A servo motor's encoder sits in an open-backed metal room, and this cover closes it against dust and splashes while staying earthed through the room's bare rim. With the rim plane and shaft axis as datum, the rim is about 59 mm across with 10 mm notches in its lower corners, and has four M2.5 threads, 6 mm deep, on a rectangle 51.8 mm wide and 31.2 mm high; the opening's floor lies 26.4 mm from the axis, and so do its side walls up to 11.8 mm above and below the axis, beyond which they step in to 22.2 mm or less to give the threads metal, and two ribs hang from its roof down to 21.6 mm above the axis, 5.5 mm either side of centre. A 1.5 mm rubber gasket between them must end at about 1.15 mm, encoder leads rise almost to the rim plane in the middle, and 20,000 covers are needed a year.

The gasket needs a fixed squeeze and the cover needs a metal path to earth. Four round lands do both: 4.9 mm across and 1.15 mm high, they bear on the rim round each screw and stop the 1.5 mm rubber at 23% squeeze.

A plastic cover would not carry the earth, and flat sheet would need separate spacers. Die-casting in A380 forms lands, countersinks and locating tabs in one shot, and at 20,000 a year the die pays.

The plate is 4 mm thick, to limit its bow between the screws. Four tabs, 14 mm long and 1.8 mm thick, centre it with about 0.4 mm of play against the side walls, the floor and the two ribs. They stay at the edges, clear of the leads. The countersinks are 5.7 mm across, so the screw heads lie flush.

The sides have 3° of draft. The outside is painted; lands and inner face are masked.

CAD program (CadQuery, mm):

```python
"""Encoder cover. z = 0 is its inner face, 1.15 outside the rim plane; z points away from the room and y is up."""

import cadquery as cq

FRAME = 60
HALF = FRAME / 2
LOBE = 20  # half width of the lobe between the lower corners' notches, on the full frame
LOBE_R, RELIEF_R = 2.5, 3
COVER_T, GASKET_T = 4, 1.15
ROOM_HALF = 26.4
SCREW_RIB_AT = 21.6
COVER_HALF, COVER_DRAFT = 29.9, 3
COVER_SCREWS = (51.8, 31.2)
COVER_HOLE, COVER_SINK = 2.9, 5.7
TAB_LENGTH, TAB_T, TAB_HEIGHT, TAB_PLAY = 14, 1.8, 3, 0.3
COVER_LAND = 4.9  # four unpainted lands take the screws' force and earth the cover


def grid(x, y):
    return [(i * x / 2, j * y / 2) for i, j in ((1, 1), (-1, 1), (-1, -1), (1, -1))]


COVER_HOLES = grid(*COVER_SCREWS)


def outline(corners):
    """A sketch from (x, y, corner radius) corners, counter-clockwise."""
    points = [c[:2] for c in corners]
    flat = cq.Sketch().polygon([*points, points[0]])
    for x, y, radius in corners:
        if radius:
            flat = flat.reset().vertices(cq.selectors.NearestToPointSelector((x, y, 0))).fillet(radius)
    return flat.reset()


def both_sides(right):
    """The corners of a right half, bottom to top, and their mirror image."""
    return [*right, *[(-x, y, r) for x, y, r in reversed(right)]]


def lower_lobes(half):
    lobe = half - (HALF - LOBE)
    return [(lobe, -half, LOBE_R), (lobe, -lobe, RELIEF_R), (half, -lobe, LOBE_R)]


def cover_corners(half=COVER_HALF):
    inset = HALF - half
    return both_sides([*lower_lobes(half), (half, LOBE - 1 - inset, LOBE_R), (half - 2.8, LOBE + 1.5 - inset, LOBE_R), (half - 3.4, half, LOBE_R)])


def cover_hole():
    """A cored ISO 10642 countersink, sunk from the cover's outer face."""
    seat, depth = (COVER_SINK - COVER_HOLE) / 2, COVER_T + GASKET_T
    return (
        cq.Workplane("XZ", origin=(0, 0, COVER_T))
        .polyline([(0, 0), (COVER_SINK / 2, 0), (COVER_HOLE / 2, -seat), (COVER_HOLE / 2 - 0.1, -depth), (0, -depth)])
        .close()
        .revolve(360, (0, 0, 0), (0, 1, 0))
    )


side = ROOM_HALF - TAB_PLAY - TAB_T / 2
cover = (
    cq.Workplane("XY")
    .placeSketch(outline(cover_corners()))
    .extrude(COVER_T, taper=COVER_DRAFT)
    .faces(">Z")
    .edges()
    .fillet(0.8)
)

# four tabs centre it in the room's mouth
tabs = (
    cq.Workplane("XY")
    .pushPoints([(0, -side), (0, SCREW_RIB_AT - TAB_PLAY - TAB_T / 2)])
    .slot2D(TAB_LENGTH, TAB_T)
    .pushPoints([(-side, 0), (side, 0)])
    .slot2D(TAB_LENGTH, TAB_T, 90)
    .extrude(-TAB_HEIGHT, taper=6)
)
cover = cover.union(tabs)
inner_face = cover.faces("|Z").faces(">Z[-2]").val()
cover = cover.newObject([e for w in inner_face.innerWires() for e in w.Edges()]).fillet(0.5)

land = cq.Solid.makeCone(COVER_LAND / 2 - 0.05, COVER_LAND / 2, GASKET_T, cq.Vector(0, 0, -GASKET_T))
hole = cover_hole()
for x, y in COVER_HOLES:
    cover = cover.union(cq.Workplane(obj=land.translate(cq.Vector(x, y, 0))))
for x, y in COVER_HOLES:
    cover = cover.cut(hole.translate((x, y, 0)))

result = cover
```
